A welded steel frame joins a robot's chassis to the cabinet above. This is the long member on each side, at the bottom and at the top; one piece should serve all four places.

Datum: the middle of its length.

- Corner posts, 30 mm square, are welded on at ±400 mm, above or below. Cross members of the same size butt against its inner side there.
- M8 bolts pass vertically at ±90 and ±350 mm. Each runs in a steel sleeve, 16 mm across and 30 mm long, that is welded in at both ends and dressed flush.
- An 8 mm dowel stands 10 mm up from the chassis at the middle of each lower member. It sets the frame's position.
- Flat plates bear on the outer face.
- Worst load on an upper member: 850 N between the posts, from cabinet, boxes and somebody leaning on the roof.
- 400 a year.

Square tube 30 x 30 x 2 in S235 matches the posts and cross members, so all the faces meet flush for welding. Sawn to 830 mm, it ends level with the posts' outer faces.

With all 850 N at the middle of the 800 mm span, the moment is 170 N m. The section there, less the dowel hole, has about 1400 mm³, so it sees some 120 MPa.

An M8 bolt would squeeze the 2 mm walls together. The sleeves take that clamping force, in 16.03 mm holes through both walls. Each hole's mouth has a 1 mm chamfer for the weld, which can then be dressed flush under the flat plates.

The dowel hole is 8.4 mm. It is drilled only after the frame is welded, in one jig with the sleeves' bores, since welding would pull it out of line with them.

Every hole is symmetrical about the middle, so the rail fits all four places.

CAD program (CadQuery, mm):

```python
"""Pedestal rail. Top and bottom tube of a long side"""

import cadquery as cq

DOWEL_HOLE = 8.4
TUBE = 30
TUBE_WALL = 2
POST_X = 400
PEDESTAL_BOLT_X = (-350, -90, 90, 350)
SLEEVE_HOLE = 16.03
WELD_CHAMFER = 1


rail = (
    cq.Workplane("XY")
    .box(2 * POST_X + TUBE, TUBE, TUBE)
    .edges("|X")
    .fillet(2 * TUBE_WALL)
    .faces("<X or >X")
    .shell(-TUBE_WALL)
)
rail = (
    rail.faces(">Z")
    .workplane(origin=(0, 0, 0))
    .pushPoints([(x, 0) for x in PEDESTAL_BOLT_X])
    .hole(SLEEVE_HOLE)
)
rail = (
    rail.faces("<Z or >Z")
    .edges("%CIRCLE")
    .chamfer(WELD_CHAMFER)  # the sleeves' welds are dressed flush
)
rail = rail.faces(">Z").workplane(origin=(0, 0, 0)).hole(DOWEL_HOLE)

result = rail
```
